- In a turbo pump, rings of fixed blades alternate with the rotor's blade rows. This part holds one fixed ring in place and sets its distance to the next.
- Datum: the pump's axis and the underside of the fixed ring, which comes in two loose halves. Its aluminium rim is 242 mm outside, 231 mm inside and 4 mm thick.
- Above it turns a blade row, 229 mm across and 5 mm high, at 27,000 rpm. It needs 1 mm of air at its tips and 1 mm to the fixed rings below and above.
- The next fixed ring lies directly on this part.
- All stands in a stainless steel casing with a bore of 250 mm. A spring presses the stack down with 900 N.
- If the rotor bursts, this part helps to stop the fragments.
- High vacuum, with baking at up to 120 °C.
- Three per pump, 360 a year.

The height follows from the blades: 4 mm of fixed ring, 1 mm of gap, 5 mm of rotor row and 1 mm of gap make 11 mm.

A recess in the underside, 242.2 mm across and 4 mm deep, drops over the rim. It holds the two halves together without screws, so they can be slid in from the sides first and closed by lowering the spacer. Above the recess the bore is 231 mm, 1 mm clear of the tips.

The outside is 249.8 mm. In a 100 K rise the aluminium outgrows the stainless casing by about 250 x 100 x 6 x 10⁻⁶ = 0.15 mm, so 0.2 mm of play keeps it from jamming in the bake.

The ring fills the space between tips and casing with 9.4 mm of metal, which a fragment has to pass first. How much it stops is to be tested.

It is turned from 6061 and left bare.

CAD program (CadQuery, mm):

```python
"""Outlet spacer."""

import cadquery as cq

SLIP = 0.1
CASING_BORE = 250
TIP_R = 114.5
BLADE_GAP = 1
OUTLET_ROTOR = 5
OUTLET_STATOR = 4
STATOR_RIM_R = 121

stage_pitch = OUTLET_ROTOR + OUTLET_STATOR + 2 * BLADE_GAP

rim_seat = cq.Workplane("XY").circle(STATOR_RIM_R + SLIP).extrude(OUTLET_STATOR)

piece = (
    cq.Workplane("XY")
    .circle(CASING_BORE / 2 - SLIP)
    .circle(TIP_R + BLADE_GAP)
    .extrude(stage_pitch)
    .cut(rim_seat)
)

result = piece
```
